A filament feeder hangs on the top bar of a printer's frame, a 20 mm slotted profile. Its NEMA 17 motor (42 mm square, M3 holes at 31 mm, 22 mm pilot) stands with its shaft parallel to the bar's side face, 30.5 mm from that face, and with its front face 19 mm below the bar's centreline. A 42 mm square feeder body is clamped from below by the motor's own screws. The filament runs toward the bar, 33 mm below its centreline, and pushes back with up to 76 N. Design the piece that joins motor, feeder and bar; 100 a year, indoors.

Motor face and bar face are square to each other, so one bent angle joins them. I use 3 mm DC01 steel, laser cut, bent once to a 3 mm inside radius and zinc plated.

The web lies between motor and feeder body. It has a 23 mm opening for the pilot and four 3.4 mm holes, so the same screws hold all three. The leg lies flat on the bar and takes two M3 screws, 26 mm apart, into its slot. Their heads are countersunk on the motor's side. The bracket goes on first, since the motor then covers them.

The filament's push bends the leg at the screw line: 76 N x 33 mm = 2,500 N mm. The leg is 44 mm wide, less two countersinks of 6.7 mm, which leaves a section modulus of 46 mm³. The stress is 55 MPa, against a yield strength of at least 140.

The model, in CadQuery:

```python
"""Feeder bracket. The origin lies on the motor's axis at the web's underside, 22 mm below the bar's centreline; x points to the bar, y along it and z up.

The feeder hangs under the web, the motor stands on it, and the leg lies against the bar.
"""

import cadquery as cq

M3_CLEAR = 3.4
M3_SINK = 6.72
PROFILE = 20
HALF = PROFILE / 2
MOTOR_SIDE = 42
MOTOR_PITCH = 31
MOTOR_PILOT = 22
PILOT_HOLE = MOTOR_PILOT + 1
MOTOR_HOLES = [(x * MOTOR_PITCH / 2, y * MOTOR_PITCH / 2) for x, y in ((1, 1), (-1, 1), (-1, -1), (1, -1))]
BRACKET_T = 3
FEEDER_U, FEEDER_W, FEEDER_BEND, FEEDER_LEG_W, BRACKET_CHAMFER = -40.5, -22, 3, 31, 5
FEEDER_BRACKET_WIDTH, FEEDER_BRACKET_SCREW = 44, 13


def bent_angle(start, reach, height, radius, width):
    """A 90 degree bend of bracket sheet: the web lies on z = 0 from x = start, the leg's outer face at x = reach."""
    bend = radius + BRACKET_T
    return (
        cq.Workplane("XZ")
        .moveTo(start, 0)
        .lineTo(reach - bend, 0)
        .tangentArcPoint((reach, bend), relative=False)
        .lineTo(reach, height)
        .lineTo(reach - BRACKET_T, height)
        .lineTo(reach - BRACKET_T, bend)
        .tangentArcPoint((reach - bend, BRACKET_T), relative=False)
        .lineTo(start, BRACKET_T)
        .close()
        .extrude(width / 2, both=True)
    )


FEEDER_REACH = -HALF - FEEDER_U
FEEDER_BRACKET_SCREWS = [(y, 0) for y in (-FEEDER_BRACKET_SCREW, FEEDER_BRACKET_SCREW)]

web_top = cq.Plane(origin=(0, 0, BRACKET_T))
leg_inside = cq.Plane(origin=(FEEDER_REACH - BRACKET_T, 0, -FEEDER_W), xDir=(0, 1, 0), normal=(-1, 0, 0))

part = bent_angle(-MOTOR_SIDE / 2, FEEDER_REACH, FEEDER_LEG_W - FEEDER_W, FEEDER_BEND, FEEDER_BRACKET_WIDTH)
part = part.faces("<X").edges("|Z").chamfer(BRACKET_CHAMFER - 0.5)
part = part.faces(">Z").edges("|X").chamfer(BRACKET_CHAMFER)

result = (
    part
    .copyWorkplane(cq.Workplane(web_top))
    .hole(PILOT_HOLE)
    .copyWorkplane(cq.Workplane(web_top))
    .pushPoints(MOTOR_HOLES)
    .hole(M3_CLEAR)
    .copyWorkplane(cq.Workplane(leg_inside))
    .pushPoints(FEEDER_BRACKET_SCREWS)
    .cskHole(M3_CLEAR, M3_SINK, 90, depth=BRACKET_T)
)
```
